Three motors above a robot's elbow need a roof against spray dust and knocks.

Datum: elbow axis; x to the rear, y up, depth inward from the casing's flat side face.
- Motors run from x = −100 to 48. The highest reaches y = 290, the deepest a depth of 182.
- The casing's side wall stands behind the face, up to y = 318. Its rear corner slopes from (18, 318) to (84, 240). The front wall, from x = −118 to −100, carries the motors and rises to y = 322.
- A reducer 258 mm across stands on the axis, in front of the same face.
- Below the hood's front end, a stop block with a rubber buffer stands on the face. Within 3 mm of the face they reach up to y = 139. The lower arm's lug, which meets the buffer, sweeps past 9 mm off the face.
- M6 threads: two in the face at (−109, 155) and (−109, 280); one upright at x = −109, depth 157, in a seat at y = 317.
- Plugs leave on the far side and downward; both stay open.

It carries its own weight. 400 a year.

The motors already have a wall on one side and need plugs on the other, so the hood only has to cover the top and the upper rear. I make it from one laser-cut 3 mm DC01 sheet with two bends.

A flat side lies on the casing's face and takes two screws. Its lower edge stays at least 133 mm from the axis over the reducer, which has a radius of 129. At the front it steps up to y = 141, 2 mm over the stop's buffer. The screws have button heads, 3.3 mm high, which leave 2.7 mm under the arm's lug. The roof reaches 209 mm deep, past the deepest motor, with its underside at y = 325: 7 mm over the casing's side wall, 3 mm over its front wall and 35 mm over the motors.

At the rear a 96 mm flap drops at 50 degrees, along the slope of the wall. It is folded before the roof, and a notch frees the corner where the bends meet.

The third screw holds the roof down over an 8 mm spacer, since its seat lies that much lower.

CAD program (FreeCAD, mm):

```python
"""Wrist motor hood. The origin lies on the elbow axis in the casing's face; z points out of the face, so depths are negative z."""

import math
import FreeCAD as App
import Part
from FreeCAD import Vector

CLEARANCE = {3: 3.4, 4: 4.5, 5: 5.5, 6: 6.6, 8: 9, 10: 11, 12: 13.5}


def polar(radius, angle, centre=(0, 0)):
    return centre[0] + radius * math.cos(math.radians(angle)), centre[1] + radius * math.sin(math.radians(angle))


HOOD_SHEET = 3
BEND_R = 3
BEND_RELIEF = 9
CASING_FACE = -87
GEAR_FACE = 118
WALL_FAR = 122
WRIST_HOOD_TOP, WRIST_HOOD_RIDGE, WRIST_HOOD_REAR, WRIST_HOOD_LOW, WRIST_HOOD_SLOPE, WRIST_HOOD_FLAP = 328, 22, 88, 133, 50, 96
WRIST_HOOD_SCREWS = ((-109, 155), (-109, 280))
ROOF_SCREW = (-109, CASING_FACE - 70)  # x, z


def wrist_hood_wall():
    """The flat side of the hood, under its bend."""
    top, notch = WRIST_HOOD_TOP - BEND_R - HOOD_SHEET, WRIST_HOOD_RIDGE - BEND_RELIEF
    fall = (WRIST_HOOD_REAR - WRIST_HOOD_RIDGE) * math.tan(math.radians(WRIST_HOOD_SLOPE))
    return ((1 - GEAR_FACE, top), (1 - GEAR_FACE, WRIST_HOOD_LOW + 8), (-60, WRIST_HOOD_LOW + 8), (-50, WRIST_HOOD_LOW), (30, WRIST_HOOD_LOW), (WRIST_HOOD_REAR, 108),
            (WRIST_HOOD_REAR, top - fall), (WRIST_HOOD_RIDGE + 3, top - 3), (notch, top - 3), (notch, top))


front, top, ridge, thick, outer = 1 - GEAR_FACE, WRIST_HOOD_TOP, WRIST_HOOD_RIDGE, HOOD_SHEET, BEND_R + HOOD_SHEET
eaves, root = polar(WRIST_HOOD_FLAP, -WRIST_HOOD_SLOPE, (ridge, top)), thick - BEND_RELIEF

# Flat side
points = [Vector(x, y, 0) for x, y in wrist_hood_wall()]
wall = Part.Face(Part.makePolygon(points + points[:1])).extrude(Vector(0, 0, thick))

# Bend between the side and the roof, drawn in the front plane
centre = (top - outer, thick - outer)
inside = [Vector(front, *polar(BEND_R, angle, centre)) for angle in (90, 45, 0)]
outside = [Vector(front, *polar(outer, angle, centre)) for angle in (0, 45, 90)]
edges = [Part.Arc(*inside).toShape()]
edges += Part.makePolygon([inside[-1], Vector(front, top - thick, root), Vector(front, top, root), outside[0]]).Edges
edges += [Part.Arc(*outside).toShape(), Part.LineSegment(outside[-1], inside[0]).toShape()]
bend = Part.Face(Part.Wire(edges)).extrude(Vector(ridge - BEND_RELIEF - front, 0, 0))

# Roof with its sloping flap
centre = (ridge - outer * math.tan(math.radians(WRIST_HOOD_SLOPE / 2)), top - outer)
angles = (90, 90 - WRIST_HOOD_SLOPE / 2, 90 - WRIST_HOOD_SLOPE)
inside = [Vector(*polar(BEND_R, angle, centre), root) for angle in angles]
outside = [Vector(*polar(outer, angle, centre), root) for angle in reversed(angles)]
edges = [Part.Arc(*inside).toShape()]
edges += Part.makePolygon([inside[-1], Vector(*polar(thick, -90 - WRIST_HOOD_SLOPE, eaves), root), Vector(*eaves, root), outside[0]]).Edges
edges += [Part.Arc(*outside).toShape()]
edges += Part.makePolygon([outside[-1], Vector(front, top, root), Vector(front, top - thick, root), inside[0]]).Edges
roof = Part.Face(Part.Wire(edges)).extrude(Vector(0, 0, CASING_FACE - WALL_FAR - root))

hood = wall.multiFuse([bend, roof]).removeSplitter()

# Screw holes
holes = [Part.makeCylinder(CLEARANCE[6] / 2, thick + 2, Vector(x, y, -1)) for x, y in WRIST_HOOD_SCREWS]
holes.append(Part.makeCylinder(CLEARANCE[6] / 2, thick + 2, Vector(ROOF_SCREW[0], top + 1, ROOF_SCREW[1]), Vector(0, -1, 0)))

result = hood.cut(holes)
Part.show(result)
```
